- Open-topped box for a sealed 12 V lead-acid battery. It keeps six plate packs apart and squeezed.
- Datum: the plane the packs stand on, heights upward.
- Packs: in one row at 41.2 mm pitch, 155 mm wide. Each must be held to 36.8 mm thick at height 1.5 and 39.7 mm at 167.5.
- Lid: 260 x 167 mm outline, lower edge at 180.5. Its rim groove is 10.4 mm deep, 256.4 x 163.4 mm outside and 248.2 x 155.2 mm inside. Grooves 2.5 mm wide take the walls between cells, and 16 x 19 mm boxes take the welded joints. Epoxy fills them all, down to height 181.5.
- Neighbouring packs are joined by 10 mm welds at height 189.5, 62 mm off the centreline: at the back for the first, third and fifth joints, at the front for the others.
- Mats push with about 20 kPa, gas with up to 34 kPa. The packs have only 6.5 mm of squeeze to lose.
- Sulfuric acid inside; UL 94 V-0.
- Tooling: 0.5 degree draft on walls and ribs; no punch reaches between the cells.
- 50,000 a year.

The packs' taper is exactly half a degree a side, so the cells can be plain drafted cores, and one injection moulding in V-0 ABS gives box and partitions together. Between two partitions, a cell narrows from 40.1 mm at the rim to 36.8 mm at the floor. The partitions therefore grow from 1.1 mm to 4.4 mm.

Partitions brace the long walls every 41.2 mm, so 3.2 mm is enough there: 34 kPa over a 40 mm span bends them to about 3 MPa. The end walls span the full width alone and get 5.9 mm. I estimate 0.9 mm of bulge per 20 kPa, to be tested.

A 5.9 mm wall won't enter the lid's 4.1 mm groove, so the end walls thin to about 3 mm at the rim, over a sloped lead-in that also guides the end packs. The rim stands 10 mm above a collar that carries the lid's edge. The weld holes are 11 mm notches open to the top, which the mould forms without a punch. They reach down to height 184, so the lid's epoxy, which goes 2.5 mm deeper, closes them round the welds. Cell floors have 1 mm root radii.

The part in build123d (millimetres):

```python
"""Container. Its underside is at z = 0, 3.5 below the plane that the packs stand on."""

from functools import cache
from math import radians, tan
from build123d import *

length = 260
width = 167
corner_r = 5
draft = 0.5
cells, cell_pitch = 6, 41.2  # leaves end walls of 5.9 for the gas and the push of the mats
collar_z, seat_z = 175.5, 184
body_inset, collar_inset, foot_r = 1.2, 0.3, 2.5
rim_z, rim_inset, cell_inset, mouth_inset, lead_angle = 194, 2.2, 4.2, 5.4, 12
floor, partition, cell_r, root_r = 3.5, 1.1, 3, 1
weld_z = 193
notch_d = 11
terminal_y = 62
cell_xs = [(i - (cells - 1) / 2) * cell_pitch for i in range(cells)]
plus_sides = [1 if i % 2 else -1 for i in range(cells)]
welds = [(x + cell_pitch / 2, -side * terminal_y) for x, side in zip(cell_xs[:-1], plus_sides)]
cell_size = (cell_pitch - partition, width - 2 * cell_inset)


def inset(by):
    return length - 2 * by, width - 2 * by


def block(size, radius, start, end, taper=draft):
    """A rounded block that narrows from the height start to the height end."""
    with BuildPart() as part:
        with BuildSketch():
            RectangleRounded(*size, radius)
        extrude(amount=abs(end - start), taper=taper)
    return Location((0, 0, start), (0 if end > start else 180, 0, 0)) * part.part


def bottom_edges(part):
    return part.edges().group_by(Axis.Z)[0]


@cache
def make_container():
    with BuildPart() as container:
        add(block(inset(body_inset), corner_r, collar_z, 0))
        fillet(bottom_edges(container), foot_r)
        add(block(inset(collar_inset), corner_r, seat_z, collar_z))
        add(block(inset(rim_inset), corner_r - rim_inset, seat_z, rim_z))
        with GridLocations(cell_pitch, 0, cells, 1):
            add(block(cell_size, cell_r, rim_z, floor), mode=Mode.SUBTRACT)
        fillet(container.faces().filter_by(Plane.XY).group_by(Axis.Z)[1].edges(), root_r)
        # The end walls thin to the rim over a lead-in
        throat = [side - 2 * (rim_z - seat_z) * tan(radians(draft)) for side in cell_size]
        with GridLocations(inset(mouth_inset)[0] - cell_size[0], 0, 2, 1):
            add(block(cell_size, cell_r, rim_z, seat_z), mode=Mode.SUBTRACT)
            add(block(throat, cell_r, seat_z, collar_z, lead_angle), mode=Mode.SUBTRACT)
        # No punch of the shop reaches in between the partitions, so their weld holes are open to the top
        with BuildSketch(*[Plane((x, y, weld_z), (0, 1, 0), (1, 0, 0)) for x, y in welds]):
            Circle(notch_d / 2)
            Rectangle(notch_d, notch_d, align=(Align.CENTER, Align.MIN))
        extrude(amount=partition, both=True, mode=Mode.SUBTRACT)
    return container.part


result = make_container()
```
